A vacuum interrupter is a ceramic tube closed by a cap at each end. One design of cap must serve both ends; 7,200 a year.

Distances run inward from the interrupter's end face.
- Ceramic: alumina, its metallised end ring 76 to 88 mm across, 20 in.
- Fixed end: a copper stem of 34 passes through the cap, with a shoulder of 42 inside. A getter ring, 44 to 52 across, lies on the cap's inner face.
- Moving end: a steel bellows, 36 to 48 across, stands on the inner face. A plastic guide with a neck of 33.8 enters from outside.
- The whole interrupter goes through a brazing furnace once. The joints must not crack the ceramic as they cool.
- Vacuum inside, 0.1 MPa of air outside, tight for 10,000 operations.

The ceramic decides the material. An ordinary steel cap would shrink more than alumina after brazing and pull at the joint. Kovar shrinks nearly with it.

The form is a flanged cup, blanked, drawn and pierced from 1 mm sheet. The flange is 88 across like the ceramic. It is flat from 74 outward, so the bend stays off the brazed ring, which begins at 76. The cup is 20 deep, as the ends require, and 68 across. Its thin wall can give a little between the ceramic and the copper stem, which shrinks more.

The floor is flat out to 60, enough for the bellows and the getter. Its 34.4 mm hole centres the stem to within 0.2 mm at one end and the guide's neck to within 0.3 mm at the other, so one set of tools makes all the caps. A hole of 34 would leave the stem no play. At a brazing heat of some 800 °C the copper has grown by about 0.5 mm across and the Kovar hole by only 0.27, so the stem would jam and strain the floor at its joint. The 0.4 mm of play when cold leaves 0.4 + 0.27 - 0.5 = 0.17 mm when hot. The stem's shoulder still laps the floor by 3.8 mm all round, and the bellows, from 36 outward, stands clear of the hole. Air pressure hardly loads the wall: 0.1 MPa x 33.5 / 1 = 3.4 MPa. The corners have a 3 mm inner radius.

CAD program (build123d, mm):

```python
"""End cap. Its alloy shrinks with the alumina as the braze cools."""

import math
from build123d import *

def polar(radius, angle):
    return Vector(radius, 0).rotate(Axis.Z, angle)


def heading(way):
    return math.degrees(math.atan2(way.Y, way.X))


END_CAP_HIGH = 20
END_CAP_T = 1
END_CAP_HOLE = 34  # the stem's diameter here
BRAZE_PLAY = 0.4  # goes on to the hole: the copper stem grows more than the cap in the furnace
ENVELOPE_R = 44
END_CAP = [((END_CAP_HOLE + BRAZE_PLAY) / 2, END_CAP_T), (33, END_CAP_T), (33, END_CAP_HIGH), (ENVELOPE_R, END_CAP_HIGH)], END_CAP_T, 3  # inside, sheet, corners


def beside(points, offset):
    """The corners of a line that runs at this distance to the right of the given one."""
    points = [Vector(p) for p in points]
    normals = [polar(1, heading(b - a) - 90) for a, b in zip(points, points[1:])]
    return [p + (m + n) * (offset / (1 + m.dot(n))) for p, m, n in zip(points, normals[:1] + normals, normals + normals[-1:])]


def folded(points, thickness, radius):
    """The section of bent sheet that lies to the right of the line through these points."""
    near, far = beside(points, 0), beside(points, thickness)
    with BuildSketch() as section:
        Polygon(*far, *near[::-1], align=None)
        for k in range(1, len(near) - 1):
            turns_left = (near[k] - near[k - 1]).cross(near[k + 1] - near[k]).Z > 0
            for corner, inside in ((near[k], turns_left), (far[k], not turns_left)):
                fillet(section.vertices().sort_by_distance(corner)[0], radius if inside else radius + thickness)
    return section.sketch


def drawn(points, thickness, radius):
    """A round cup of sheet, from its inside."""
    with BuildPart() as piece:
        with BuildSketch(Plane.XZ):
            add(folded(points, thickness, radius))
        revolve(axis=Axis.Z)
    return piece.part


result = drawn(*END_CAP)
```
